Please design a closure for an unused side neck on a glass condenser.

The neck has a GL14 thread: 14 mm across, pitch 2.5 mm, 13 mm long from its rim, with a 7.6 mm bore. A loose sealing disc, 13.6 mm across and 2 mm thick, silicone with a PTFE face, lies on the rim; it seals when squeezed by about 0.3 mm. Users take the closure off and put it on with bare or gloved fingers, without tools.

Inside there is vacuum, so the air presses on the disc with about 5 N. Outside it meets acetone, ethanol and washing water, and it may go through an autoclave at 121 °C. Quantity: 3,000 a year.

Polypropylene stands the listed solvents and a 121 °C autoclave, and moulds cheaply. The internal GL14 thread comes off an unscrewing core.

The cap reaches 13 mm down from the glass rim, so it uses the neck's whole thread. Its ceiling lies 1.7 mm above the rim; the 2 mm disc is squeezed by 0.3 mm when the cap is down. Above the disc the top is 2.8 mm thick, close to the 3.25 mm of the side wall, so the part cools evenly. The 5 N of air pressure is no load for that.

Outside it is 20.5 mm across, with 20 shallow flutes for the fingers. The flutes run straight along the mould's pull and narrow by 1.5 degrees, so they need no slides.

CAD program (build123d, mm):

```python
"""Blind cap."""

from math import cos, radians, sin, tan
from build123d import *

CUT = Mode.SUBTRACT


def polar(r, angle):
    return r * cos(radians(angle)), r * sin(radians(angle))


GL14 = (14, 2.5)
GL_LONG = 13
GASKET = 1.7


def outline(points):
    """A face through (x, y); (x, y, R) rounds that corner; (x, y, xm, ym) is reached by an arc through (xm, ym)."""
    edges = [Edge.make_three_point_arc(a[:2], b[2:4], b[:2]) if len(b) > 3 else Edge.make_line(a[:2], b[:2]) for a, b in zip(points, points[1:] + points[:1])]
    face = Face(Wire(edges))
    for p in points:
        if len(p) % 2:
            face = face.fillet_2d(p[-1], [face.vertices().sort_by_distance((*p[:2], 0))[0]])
    return face if face.normal_at().Z > 0 else -face


def revolved(profile, mode=Mode.ADD):
    add(Solid.revolve(Plane.XZ * outline(profile), 360, Axis.Z), mode=mode)


def turned(side, mode=Mode.ADD):
    """All that lies between a side profile (r, z) and the axis."""
    revolved([(0, side[0][1]), *side] + [(0, side[-1][1])] * (side[-1][0] > 0), mode)


def post(d, z0, z1, draft=0, mode=Mode.ADD, at=((0, 0),)):
    with Locations(*at):
        turned([(d / 2, z0), (d / 2 - abs(z1 - z0) * tan(radians(draft)), z1)], mode)


def holes(d, z0, z1, at=((0, 0),)):
    post(d, z0, z1, 0, CUT, at)


def fluted(d, z0, z1, count, depth, share=0.6):
    """A grip with round flutes over that share of its rim, narrowing toward z1."""
    rims = []
    for r, z in ((d / 2, z0), (d / 2 - abs(z1 - z0) * tan(radians(1.5)), z1)):
        step, points = 360 / count, []
        for k in range(count):
            points += [(*polar(r, (k + share / 2) * step), *polar(r - depth, k * step)), (*polar(r, (k + 1 - share / 2) * step), *polar(r, (k + 0.5) * step))]
        rims.append(Pos(0, 0, z) * Rot(0, 0, step / 2) * outline(points).outer_wire())
    add(Solid.make_loft(rims, ruled=True))


with BuildPart() as cap:
    fluted(20.5, -GL_LONG, 4.5, 20, 0.4)
    holes(GL14[0], -GL_LONG, GASKET)

result = cap.part
```
